- Front guard of a 4.1 kg indoor robot that drives at 0.91 m/s; it also squares the robot against walls.
- All positions in mm from the floor under the middle of the axle: x along the axle, y rearward, z up.
- Fixed by four 2.9 × 9.5 mm thread-forming screws from below, at x ±104 and ±152, y −92, on lugs 3 mm thick whose tops are at z 44. A ring on each lug, 7.4 mm inside and 1.5 mm high, takes the end of a 7 mm boss.
- Behind it stands the lower body's flat front wall, up to z 44, where it is at y −85; below that it leans back by 1.5°. Above it are the two curved noses of the upper cover, from x ±61 outward. Between them the cover starts only at y −40 in the middle, curving forward to y −53 beside the noses, and the guard roofs the open lower body in front of it.
- Wheels 132 mm across turn at z 65.6, from x ±187.5 outward.
- A dock's tongue, 30 mm high, passes underneath.
- A camera plug, 7 mm across, enters from above at (0, −60) and ends at z 66.
- A beeper and microphone sit on a board below, from y −68 back, near x 23.
- A wall stops the robot with about 570 N.
- 2,000 needed each year.

PP bends and recovers where a stiffer plastic would crack, and walls of 2.5 mm mould evenly. The lip is thicker, 4 mm, so it cools last and may sink or bow: lay a straightedge along the front edge of the first mouldings.

The lowest part is a lip from z 31 to 35, just above the dock's tongue. Its front edge is straight for about 320 mm. A gap of 0.5 mm at one end then turns the robot by only 0.1°.

Four inner ribs, at x ±70 and ±122, end 0.4 to 0.8 mm from the front wall and pass the blow to it once that gap has closed. They then bear on about 16 mm² each, so 570 N gives 9 MPa. A hit on one rib alone would reach about 35 MPa and may mark it. It may also buckle it: about 1.2 mm thick and 20 mm long, a strip of PP (1300 MPa) buckles at about 16 MPa with both ends held. The rib's end at the wall only bears, which halves that to about 8 MPa, less than the 9 MPa of the shared blow. The rib's root along the roof helps, but this sum can't say how much, so add a second rib beside each, 5 mm nearer the middle. Eight ribs then share the 570 N at 4.5 MPa; a hit on one pair alone still gives about 18 MPa and may buckle it.

The sides stay 2.3 mm clear of the wheel rims, and an ear of the lip reaches out in front of each wheel. A scooped hollow in the middle opens the way to the camera's plug, which stands in a 9 mm tapered slot. An 8 mm hole lets sound through.

The part in build123d (millimetres):

```python
"""Bumper."""

from functools import cache
from math import radians, tan
from build123d import *

DRAFT = 1.5
LEAN = tan(radians(DRAFT))
GAP = 0.3
BOSS_D = 7
PILOT_D = 2.3
LEAD_IN = 0.4
OVER_CAPS = 406
PARTING = 44
HALF_WIDTH, VALLEY_HALF, NOSE_Y, NOSE_R = 182, 61, -85, 24
ARC_CENTRE, CREST_R, SHOULDER_R = (61, -80), 211, 19
PANEL_X, PANEL_DEPTH = (90, 157), 3
HUMP_BACK = ((41, 125), (46, PARTING))
VALLEY_Z, VALLEY_FRONT, VALLEY_R = 84, -40, 150
DECK = [(-70, 79, 0), (-27, VALLEY_Z, 50), (85, VALLEY_Z, 45), (121, 130, 15), (144, 98, 0)]
VALLEY_BLEND = 3
TAIL_Y, TAIL_EDGE = 131, 12
TAIL = [(114, 20, 0), (110, 68, 60), (75, TAIL_Y, 38)]
LEDGE_Y, LEDGE_Z, LEDGE_R = 88, 56, 10
BUMPER_WALL = 2.5
LIP_Z, LIP_T = 31, 4
CHEEK = [(LIP_Z, 186, -110, 30), (47, 185.5, -106, 30), (61, 185, -98, 29), (82, 184.5, -80, 26)]
BUMPER_TOP = [(58, 80, 10), (75, 73.5, 15), (173, 73.5, 15), (190, 65, 0)]
LIP = [(171, -113, 30), (203, -89, 6), (199, -79, 4), (176, -74, 0)]
ARCH = [(-76, 20, 0), (-71, 43, 25), (-52, 56, 20), (-47, 57, 0), (-46, 90, 0)]
SCOOP_FLOOR = ((-105, 49), (-60, 58))
SCOOP = [(44, [(0, -68), (55, -83), (70, -101), (98, -114)]), (84, [(0, -39), (58, -51), (65, -71), (88, -81)])]
SLOT_TIP, PLUG_AT, SLOT_D = -82, (0, -60), 9
SOUND_HOLE_AT, SOUND_HOLE_D = (23, -75), 8
FAN_FRONT, FAN_BACK, FAN_DEPTH = [(-47, -71), (-29, -80), (-9, -85)], [(-16, -63), (-32, -66)], 0.6  # sunk field in the scoop's floor
BUMPER_SCREWS = [(side * x, -92) for x in (104, 152) for side in (1, -1)]
CRASH_RIBS = [side * x for x in (70, 122) for side in (1, -1)]  # where the bumper bears on the chassis


def mirrored(half):
    """A whole outline from its +x half."""
    return half + [(-x, *rest) for x, *rest in reversed(half)]


def outline(corners, inset=0.0, plane=Plane.XY):
    """A counter-clockwise polygon of (u, v, corner radius), drawn smaller by inset."""
    moved = []
    for before, here, after in zip(corners[-1:] + corners[:-1], corners, corners[1:] + corners[:1]):
        a, b = (Vector(*here[:2]) - Vector(*before[:2])).normalized(), (Vector(*after[:2]) - Vector(*here[:2])).normalized()
        inward = Vector(-a.Y - b.Y, a.X + b.X) / (1 + a.dot(b))
        convex = 1 if a.cross(b).Z > 0 else -1
        moved.append((Vector(*here[:2]) + inward * inset, max(here[2] - convex * inset, 0.3) if here[2] else 0))
    with BuildSketch(plane) as sketch:
        Polygon(*[at for at, _ in moved], align=None)
        for at, radius in moved:
            if radius:
                fillet(sketch.vertices().sort_by_distance(at)[0], radius)
    return sketch.sketch


def drafted(corners, z0, z1, inset=0.0, widest=None, lean=LEAN):
    """The outline as a prism that narrows away from the height at which it is widest."""
    widest = z0 if widest is None else widest
    with BuildPart() as prism:
        loft([outline(corners, inset + lean * abs(z - widest), Plane.XY.offset(z)) for z in (z0, z1)], ruled=True)
    return prism.part


def rectangle(x0, x1, y0, y1, r=0):
    return [(x0, y0, r), (x1, y0, r), (x1, y1, r), (x0, y1, r)]


def turned(profile):
    """A solid of revolution about Z from (r, z) or (r, z, corner radius)."""
    with BuildPart() as solid:
        revolve(outline([(*p, 0)[:3] for p in profile], plane=Plane.XZ), Axis.Z)
    return solid.part


UP = (Align.CENTER, Align.CENTER, Align.MIN)


def rim(solid, above):
    """The edges round those faces that lie wholly above that height."""
    top = [e for f in solid.faces() if f.bounding_box().min.Z > above for e in f.edges()]
    return [e for e in top if sum(e.is_same(other) for other in top) == 1]


def hump(inset):
    x0, x1 = VALLEY_HALF, HALF_WIDTH
    (top_y, top_z), (foot_y, foot_z) = HUMP_BACK
    slope = (foot_y - top_y) / (top_z - foot_z)
    axis = Axis((0, *ARC_CENTRE), (1, 0, 0))
    with BuildPart() as solid:
        add(drafted(rectangle(x0, x1, NOSE_Y - 15, 70), 0, 140, inset - LEAN * PARTING))
        with Locations((0, *ARC_CENTRE)):
            Cylinder(CREST_R - inset, OVER_CAPS, rotation=(0, 90, 0), mode=Mode.INTERSECT)
        crest = solid.faces().filter_by(GeomType.CYLINDER).sort_by(SortBy.AREA)[-1]
        fillet(crest.edges().sort_by(SortBy.LENGTH)[-2:], SHOULDER_R - inset)
        back = Plane((0, top_y - inset, top_z), x_dir=(1, 0, 0), z_dir=(0, 1, slope))
        split(bisect_by=back, keep=Keep.BOTTOM)
        rear = solid.faces().sort_by(Axis.Y)[-1]
        fillet(rear.edges().sort_by(Axis.Z)[1:], 5 - inset)
        # sunk panel
        floor, side = CREST_R - PANEL_DEPTH + ARC_CENTRE[1], PANEL_DEPTH / 2
        panel = [(PANEL_X[0], floor, 0), (PANEL_X[1], floor, 0), (PANEL_X[1] + 3 * side, floor + 3 * PANEL_DEPTH, 0), (PANEL_X[0] - 3 * side, floor + 3 * PANEL_DEPTH, 0)]
        start = outline(panel, -inset, Plane.XZ.offset(-ARC_CENTRE[0]))
        revolve(start, axis, 60, mode=Mode.SUBTRACT)
        # round noses
        nose = [(x0 - GAP, NOSE_Y, NOSE_R), (x1 + GAP, NOSE_Y, NOSE_R), (x1 + GAP, 80, 0), (x0 - GAP, 80, 0)]
        add(drafted(nose, PARTING, 140, inset), mode=Mode.INTERSECT)
    return solid.part


def deck(inset):
    """All that lies under the valley's floor and the tail's scoop."""
    with BuildPart() as solid:
        side = [(DECK[0][0], 0, 0), (DECK[-1][0], 0, 0), *reversed(DECK)]
        extrude(outline(side, inset, Plane.YZ), HALF_WIDTH, both=True)
    return solid.part


def tail(inset):
    with BuildPart() as solid:
        add(drafted(mirrored(TAIL), PARTING, 140, inset))
        add(deck(inset), mode=Mode.INTERSECT)
        fillet([e for e in rim(solid, PARTING + 5) if e.center().Y > TAIL[0][1] + 8], TAIL_EDGE - inset)
    return solid.part


def valley(inset):
    with BuildPart() as solid:
        with Locations((0, -15, PARTING)):
            Box(2 * (VALLEY_HALF + 14), 100, 60, align=UP)
        add(deck(inset), mode=Mode.INTERSECT)
        with Locations((0, VALLEY_FRONT - VALLEY_R, PARTING)):
            Cone(VALLEY_R + inset, VALLEY_R + inset + 60 * LEAN, 60, align=UP, rotation=(0, 0, -90), mode=Mode.SUBTRACT)
    return solid.part


def ledge(inset):
    with BuildPart() as solid:
        plan = mirrored([(HALF_WIDTH, 25, 0), (HALF_WIDTH, LEDGE_Y, LEDGE_R)])
        add(drafted(plan, PARTING, LEDGE_Z - inset, inset))
        fillet(solid.faces().sort_by(Axis.Z)[-1].edges().sort_by(Axis.Y)[1:], 5 - inset)
    return solid.part


@cache
def shell_form(inset=0.0):
    """The upper body as one solid, smaller all round by inset."""
    with BuildPart() as solid:
        add(hump(inset))
        mirror(about=Plane.YZ)
        add([valley(inset), tail(inset), ledge(inset)])
        if not inset:  # blend the humps into the valley
            feet = [e for e in solid.edges() if (box := e.bounding_box()).size.X < 0.5 and abs(abs(box.center().X) - VALLEY_HALF - 1) < 0.5 and VALLEY_Z - 4 < box.min.Z and box.max.Z < VALLEY_Z + 0.1]
            fillet(feet, VALLEY_BLEND)
    return solid.part


def cheek_form(inset):
    rows = [(z, half - inset, front + inset * steep, r - inset) for (z, half, front, r), steep in zip(CHEEK, (1, 1.1, 1.2, 1.3))]
    with BuildPart() as solid:
        loft([outline(mirrored([(half, front, r), (half, -25 + inset, 0)]), plane=Plane.XY.offset(z)) for z, half, front, r in rows])
        top = mirrored([(BUMPER_TOP[-1][0] + 10, 0, 0), *reversed(BUMPER_TOP)])
        extrude(outline(top, inset, Plane.XZ), 130, mode=Mode.INTERSECT)
        if not inset:
            fillet([e for e in rim(solid, 60) if e.center().Y < -26], 2)
    return solid.part


def scoop_form(grow):
    """The hollow between the bumper's cheeks."""
    sections = []
    for z, (back, corner, flank, mouth) in SCOOP:
        back, corner = (0, back[1] + 1.25 * grow), (corner[0] + grow, corner[1] + grow)
        flank, mouth = (flank[0] + 0.9 * grow, flank[1] + 0.7 * grow), (mouth[0] + 0.4 * grow, mouth[1] + 1.2 * grow)
        other = lambda p: (-p[0], p[1])
        with BuildSketch(Plane.XY.offset(z)) as section:
            with BuildLine():
                ThreePointArc(corner, back, other(corner))
                ThreePointArc(other(corner), other(flank), other(mouth))
                Polyline(other(mouth), (-mouth[0], -130), (mouth[0], -130), mouth)
                ThreePointArc(mouth, flank, corner)
            make_face()
        sections.append(section.sketch)
    (y0, z0), (y1, z1) = SCOOP_FLOOR
    with BuildPart() as solid:
        loft(sections, ruled=True)
        split(bisect_by=Plane((0, y0, z0 - grow), x_dir=(1, 0, 0), z_dir=(0, z0 - z1, y1 - y0)), keep=Keep.TOP)
        if not grow:
            fillet([e for e in solid.edges() if e.bounding_box().min.Y > -125 and e.bounding_box().min.Z < 70], 2.5)
    return solid.part


def fan_field():
    (y0, z0), (y1, z1) = SCOOP_FLOOR
    with BuildPart() as field:
        with BuildSketch(Plane.XY.offset(z0)):
            with BuildLine():
                ThreePointArc(*FAN_FRONT)
                Line(FAN_FRONT[-1], FAN_BACK[0])
                ThreePointArc(*FAN_BACK, FAN_FRONT[0])
            make_face()
        extrude(amount=z1 - z0 + 1, dir=(0, 0, 1))
        split(bisect_by=Plane((0, y0, z0 - FAN_DEPTH), x_dir=(1, 0, 0), z_dir=(0, z0 - z1, y1 - y0)), keep=Keep.TOP)
    return field.part


@cache
def bumper_form(inset=0.0):
    with BuildPart() as solid:
        add(cheek_form(inset))
        scoop = scoop_form(inset)
        add(scoop, mode=Mode.SUBTRACT)
        if not inset:  # round the scoop's brim
            hollow = [e for f in solid.faces() if scoop.distance_to(f.position_at(0.5, 0.5)) < 0.01 and all(scoop.distance_to(v) < 0.01 for v in f.vertices()) for e in f.edges()]
            fillet([e for e in hollow if sum(e.is_same(other) for other in hollow) == 1], 1.9)
            add(fan_field(), mode=Mode.SUBTRACT)
    return solid.part


def wheel_arch():
    with BuildPart() as solid:
        extrude(outline([(0, ARCH[0][1], 0), (0, ARCH[-1][1], 0), *reversed(ARCH)], plane=Plane.YZ.offset(HALF_WIDTH - 12)), 80, dir=(1, 0, 0))
        mirror(about=Plane.YZ)
    return solid.part


def hanging_boss(x, y, z, height):
    """A screw boss with its mouth at z, cored up to the wall that it hangs from."""
    mouth, taper = PILOT_D / 2 + 0.05, height * LEAN / 2.5
    section = [(mouth + LEAD_IN, 0), (BOSS_D / 2, 0), (BOSS_D / 2 + taper, height), (mouth - taper, height), (mouth, LEAD_IN)]
    return turned(section).moved(Pos(x, y, z))


@cache
def bumper_openings():
    """The tapered slot for the camera's plug, and the sound hole of beeper and clap microphone."""
    with BuildPart() as openings:
        with BuildSketch(Plane.XY.offset(PARTING)):
            with Locations(PLUG_AT):
                Circle(SLOT_D / 2)
            Polygon((0.5, SLOT_TIP), (SLOT_D / 2 - 0.5, PLUG_AT[1]), (0.5 - SLOT_D / 2, PLUG_AT[1]), (-0.5, SLOT_TIP), align=None)
            with Locations(SOUND_HOLE_AT):
                Circle(SOUND_HOLE_D / 2)
        extrude(amount=30)
    return openings.part


@cache
def bumper_room():
    with BuildPart() as room:
        add(bumper_form(BUMPER_WALL))
        add([hanging_boss(x, y, PARTING, 28) for x, y in BUMPER_SCREWS], mode=Mode.SUBTRACT)
        for x in CRASH_RIBS:
            add(drafted(rectangle(x - 0.95, x + 0.95, -120, NOSE_Y - 0.1), LIP_Z, 74, widest=74, lean=0.009), mode=Mode.SUBTRACT)
    return room.part


def bumper_lip():
    """The straight edge that squares the robot against a wall, with an ear before each wheel."""
    with BuildPart() as lip:
        add(drafted(mirrored(LIP), LIP_Z, LIP_Z + LIP_T))
        fillet(lip.faces().sort_by(Axis.Z)[-1].edges().sort_by(Axis.Y)[:-1], 2)
    return lip.part


@cache
def make_bumper():
    with BuildPart() as bumper:
        add([bumper_form(), bumper_lip()])
        add(bumper_room(), mode=Mode.SUBTRACT)
        add(shell_form(-GAP), mode=Mode.SUBTRACT)
        add(wheel_arch(), mode=Mode.SUBTRACT)
        add(bumper_openings(), mode=Mode.SUBTRACT)
    return bumper.part


result = make_bumper()
```
